The mower's head glides on two curved skids. Each is a 6 mm strip, 70 mm wide, with an inner radius of 254 mm. The curved part of each skid needs two links to the flat side plate of the head; that makes four per machine and 600 a year.

Datum is the centre of the skid's curve. The side plate has a hole for an M12 bolt at 218 mm radius. The link lies against the plate's outer face and runs outward to the skid. The skid's middle line is 10 mm outside that face. A 24 mm washer goes under the nut.

If the machine pitches forward onto one skid, a single link may take 1.7 kN along the radius. Stones, mud and constant scraping. Worn skids are replaced on site.

A short flat bar on the radius carries the load almost straight from skid to bolt. I cut it from 6 mm S235, the same thickness as the skid it is welded to, and bolt it to the plate so that a worn skid comes off with it.

It is 30 mm wide, so the 24 mm washer sits fully on it. The hole is 13 mm. The straight foot ends 35.6 mm from the hole, where its two corners just touch the skid's inner curve. The gap in the middle is then only 0.4 mm, which the weld fills without a curved cut.

The skid's middle line lies 7 mm outside the bar's own. That offset bends the bar with 1,700 × 7 = 12 N m, which at the hole would be 11,900 / (17 × 6²/6) = 117 MPa. The direct stress there adds 1,700 / (17 × 6) = 17 MPa.

CAD program (build123d, mm):

```python
"""Skid tab. The origin is the centre of its bolt hole, 218 from the centre of the skid's curve, on the face that lies against the side plate; +x runs outward along the radius, +z away from the plate."""

import math
from build123d import *

CLEAR = {3: 3.4, 4: 4.5, 5: 5.5, 6: 6.6, 8: 9, 10: 11, 12: 13, 16: 17, 20: 21}  # clearance holes
SKID_R = 260
SKID_T = 6
SKID_BOLT_R = 218
SKID_TAB_W = 30


def outline(*corners):
    """A polygon; a third number rounds that corner."""
    points = [c[:2] for c in corners]
    if sum(a[0] * b[1] - a[1] * b[0] for a, b in zip(points, points[1:] + points[:1])) < 0:
        points.reverse()
    with BuildSketch(mode=Mode.PRIVATE) as shape:
        Polygon(*points, align=None)
        for corner in corners:
            if len(corner) == 3:
                fillet(shape.vertices().sort_by_distance((*corner[:2], 0))[0], corner[2])
    return shape.sketch


def holes(points, d):
    with Locations(*points):
        Circle(d / 2, mode=Mode.SUBTRACT)


def skid_tab(foot):
    half = SKID_TAB_W / 2
    with BuildPart() as tab:
        with BuildSketch():
            add(outline((-16, -half, 10), (foot, -half), (foot, half), (-16, half, 10)))
            holes([(0, 0)], CLEAR[12])
        extrude(amount=SKID_T)
    return tab.part


def make_skid_tab():
    return skid_tab(math.sqrt((SKID_R - SKID_T) ** 2 - (SKID_TAB_W / 2) ** 2) - SKID_BOLT_R)


result = make_skid_tab(*())
```
